One of these lies on each end of a servo motor's stator stack and keeps the coils off the steel while a needle winds them. The stack's end is the datum: bore 53 mm, twelve teeth 7.5 mm wide from radius 29 to 48.5 mm, slots lined with 0.25 mm paper and open 3.2 mm to the bore, and three 2.6 mm holes at radius 51 mm behind every fourth tooth. Each tooth gets 168 turns of 0.56 mm wire. At the rear end the wires are wrapped on barbed 1.2 mm pins, two to a tooth at radius 49.2 mm and 8 mm apart, and a circuit board rests 12 mm above the stack. The housing's bore is 107 mm. It sees 460 V, 150 °C and epoxy potting; 12,000 a year.

PPS-GF40 stands the coil's heat and flows into thin walls, so I mould the whole ring in a two-plate tool, the same piece for both ends. It is 105 mm outside, 54 mm inside and 2.5 mm thick. Three tapered pegs find the holes in the stack.

A sleeve with 1 mm walls goes 6 mm into each slot, inside the paper, and covers the steel edges beside the turns. Only at the slot's opening, where the plate leaves the needle a mouth 3.9 mm wide, does 0.4 mm of steel stay bare on each side; the turns lie over 3 mm from it. Over each tooth the plate has a crown with 2 mm radii, since sharp edges would cut the enamel. Cheeks hold the turns: 4 mm high at the bore, and at the outside posts 20 mm wide that rise to 9.5 mm.

The posts also take the pins, in holes 4.5 mm deep. These are only 0.01 mm tight, because the glass-filled plastic is brittle; the barbs hold the pins. A small standoff on each post reaches 12 mm and carries the board.

The part in FreeCAD (millimetres):

```python
"""End insulator."""

import math
import FreeCAD as App
import Part
from FreeCAD import Vector

DRAFT_OUT = 1.5
TEETH = 12
TOOTH_W, SHOE_AT, YOKE_AT = 7.5, 29, 48.5
SLOT_GAP, TIP_AT = 3.2, 27.8
PEG_D = 2.2
PEG_L = 3
PEG_AT = 51
LINER_T = 0.25
SLEEVE_T, SLEEVE_L, SLEEVE_PLAY, SLEEVE_DRAFT = 1, 6, 0.1, 0.55  # the insulators' sleeves lap into the liners
MOUTH_SIDE, MOUTH_DRAFT = [(2.1, 24.5), (2.1, 32)], 3  # the winding needle's way into a sleeve
CAP_T, CAP_D, CAP_H, CROWN_R = 2.5, 105, 12, 2
CAP_BORE, CHEEK_T, CHEEK_W, CHEEK_H = 54, 1.8, 9, 4  # the inner cheeks
POST_T, POST_W, POST_H, STANDOFF = 3.4, 20, 9.5, 2.6  # the outer cheeks, which carry the terminal pins and the board
TERMINAL_D = 1.2
TERMINAL_SUNK = 4.5
TERMINAL_FIT = 0.01
COIL_FROM = 30.6
COIL_TO = 47
LEAD_AT = 49.2
LEAD_SPAN = 8
TOOTH_ANGLES = [90 + 360 * k / TEETH for k in range(TEETH)]
PEG_ANGLES = TOOTH_ANGLES[::4]


def polar(r, angle, across=0):
    """The point r out along a ray, and across to its left."""
    a = math.radians(angle)
    return r * math.cos(a) - across * math.sin(a), r * math.sin(a) + across * math.cos(a)


def corners(points, z):
    """For each corner (x, y, radius) of a closed outline: where its arc starts, passes and ends."""
    out = []
    for before, here, after in zip([points[-1], *points], points, [*points[1:], points[0]]):
        p, radius = Vector(here[0], here[1], z), here[2] if len(here) > 2 else 0
        if not radius:
            out.append((p,))
            continue
        u = (Vector(before[0], before[1], z) - p).normalize()
        v = (Vector(after[0], after[1], z) - p).normalize()
        half = u.getAngle(v) / 2
        along = radius / math.tan(half)
        out.append((p + u * along, p + (u + v).normalize() * (radius / math.sin(half) - radius), p + v * along))
    return out


def outline(points, z):
    """A wire at height z from corners (x, y) or (x, y, radius)."""
    arcs, edges = corners(points, z), []
    for arc, following in zip(arcs, [*arcs[1:], arcs[0]]):
        if len(arc) == 3:
            edges.append(Part.Arc(*arc).toShape())
        edges.append(Part.LineSegment(arc[-1], following[0]).toShape())
    return Part.Wire(edges)


def both_sides(points):
    """An outline from its half at +x."""
    return [*points, *[(-p[0], *p[1:]) for p in reversed(points)]]


def lean(depth, angle):
    return depth * math.tan(math.radians(angle))


def around(shape, start=0):
    """Copies of a shape about z, one for each tooth."""
    return [shape.rotated(Vector(0, 0, 0), Vector(0, 0, 1), start + 360 * k / TEETH) for k in range(TEETH)]


def slot_wall():
    """A slot about +y, from one tooth's tip round to the next."""
    pitch = 180 / TEETH
    right = [(SLOT_GAP / 2, TIP_AT), polar(SHOE_AT, 90 - pitch, TOOTH_W / 2), polar(YOKE_AT, 90 - pitch, TOOTH_W / 2)]
    return [*right, (0, YOKE_AT / math.cos(math.radians(pitch))), *[(-x, y) for x, y in reversed(right)]]


def inside_slot(gap, radius):
    """The corners of a slot, from shoe to shoe, with its walls moved in by gap."""
    wall = [Vector(x, y, 0) for x, y in slot_wall()]
    normals = [Vector(0, 0, 1).cross(b - a).normalize() for a, b in zip(wall, wall[1:])]
    moved = [p + (a + b) * (gap / (1 + a.dot(b))) for p, a, b in zip(wall, [normals[0], *normals], [*normals, normals[-1]])]
    return [(p.x, p.y, radius) for p in moved]


def sleeve(gap, radius, top):
    """A slot's room, tapering from z = top down to the sleeve's end."""
    sections = []
    for z in (top, -SLEEVE_L):
        tip, *wall, other_tip = inside_slot(gap - lean(z, SLEEVE_DRAFT), radius - lean(top - z, SLEEVE_DRAFT))
        sections.append(outline([tip[:2], *wall, other_tip[:2]], z))
    return Part.makeLoft(sections, True, True)


def coil_room():
    """What is open in a sleeve and in the plate over it, with a mouth for the winding needle."""
    (x1, y1), (x2, y2) = MOUTH_SIDE
    sections = []
    for z in (CAP_T, -SLEEVE_L):
        inset = lean(CAP_T - z, MOUTH_DRAFT)
        sections.append(outline(both_sides([(x1 - inset, y1 + inset), (x2 - inset, y2 - inset)]), z))
    mouth = Part.makeLoft(sections, True, True)
    return sleeve(LINER_T + SLEEVE_PLAY + SLEEVE_T, 0.6, CAP_T).fuse(mouth)


BOBBIN_W = TOOTH_W + 2 * (LINER_T + SLEEVE_PLAY + SLEEVE_T + lean(SLEEVE_L, SLEEVE_DRAFT))
COIL_PADS = [[polar(LEAD_AT, a, side * LEAD_SPAN / 2) for side in (1, -1)] for a in TOOTH_ANGLES]
TERMINALS = [spot for pair in COIL_PADS for spot in pair]


def crown():
    """What rounds the two edges of the tooth along +y, over which the wire is drawn."""
    y, half, low = COIL_TO + 0.1, BOBBIN_W / 2, CAP_T - CROWN_R
    bulge = CROWN_R * (1 - math.cos(math.radians(45)))
    outer = Part.makePolygon([
        Vector(-half, y, low),
        Vector(-half - 0.5, y, low),
        Vector(-half - 0.5, y, CAP_T + 1),
        Vector(half + 0.5, y, CAP_T + 1),
        Vector(half + 0.5, y, low),
        Vector(half, y, low),
    ])
    right = Part.Arc(Vector(half, y, low), Vector(half - bulge, y, CAP_T - bulge), Vector(half - CROWN_R, y, CAP_T))
    flat = Part.LineSegment(Vector(half - CROWN_R, y, CAP_T), Vector(-half + CROWN_R, y, CAP_T))
    left = Part.Arc(Vector(-half + CROWN_R, y, CAP_T), Vector(-half + bulge, y, CAP_T - bulge), Vector(-half, y, low))
    edges = Part.Wire([*outer.Edges, right.toShape(), flat.toShape(), left.toShape()])
    return Part.Face(edges).extrude(Vector(0, COIL_FROM - COIL_TO - 0.15, 0))


def drafted_block(r, size, foot, height):
    """A block standing at r along +x, its four sides leaning in by the draft."""
    x, y, inset = size[0] / 2, size[1] / 2, lean(height, DRAFT_OUT)
    block = Part.makeWedge(-x, 0, -y, -y + inset, -x + inset, x, height, y, y - inset, x - inset)
    block.rotate(Vector(0, 0, 0), Vector(1, 0, 0), 90)  # a wedge narrows along y
    block.translate(Vector(r, 0, foot))
    return block


def make_end_insulator():
    """Lies on the stack's face at z = 0, with a sleeve in each slot, and a crown between two cheeks on each tooth."""
    solid, room, rounding = sleeve(LINER_T + SLEEVE_PLAY, 1.4, 0), coil_room(), crown()
    cap = Part.makeCone(CAP_D / 2, CAP_D / 2 - 0.05, CAP_T)
    cap = cap.cut(Part.makeCone(CAP_BORE / 2, CAP_BORE / 2 + 0.05, CAP_T))
    cap = cap.multiFuse(around(solid, 180 / TEETH)).removeSplitter()
    cap = cap.cut(around(room, 180 / TEETH))
    cap = cap.cut(around(rounding))

    blocks = []
    for r, size, foot, height in ((COIL_FROM - CHEEK_T / 2 - 0.1, (CHEEK_T, CHEEK_W), CAP_T, CHEEK_H),
                                  (LEAD_AT, (POST_T, POST_W), CAP_T, POST_H - CAP_T),
                                  (LEAD_AT, (STANDOFF, STANDOFF), POST_H, CAP_H - POST_H)):
        blocks += around(drafted_block(r, size, foot, height))
    cap = cap.multiFuse(blocks).removeSplitter()

    cap = cap.cut([Part.makeCylinder((TERMINAL_D - TERMINAL_FIT) / 2, TERMINAL_SUNK, Vector(x, y, POST_H - TERMINAL_SUNK))
                   for x, y in TERMINALS])
    pegs = [Part.makeCone(PEG_D / 2 - 0.15, PEG_D / 2, PEG_L, Vector(*polar(PEG_AT, a), -PEG_L)) for a in PEG_ANGLES]
    return cap.multiFuse(pegs).removeSplitter()


result = make_end_insulator()
Part.show(result)
```
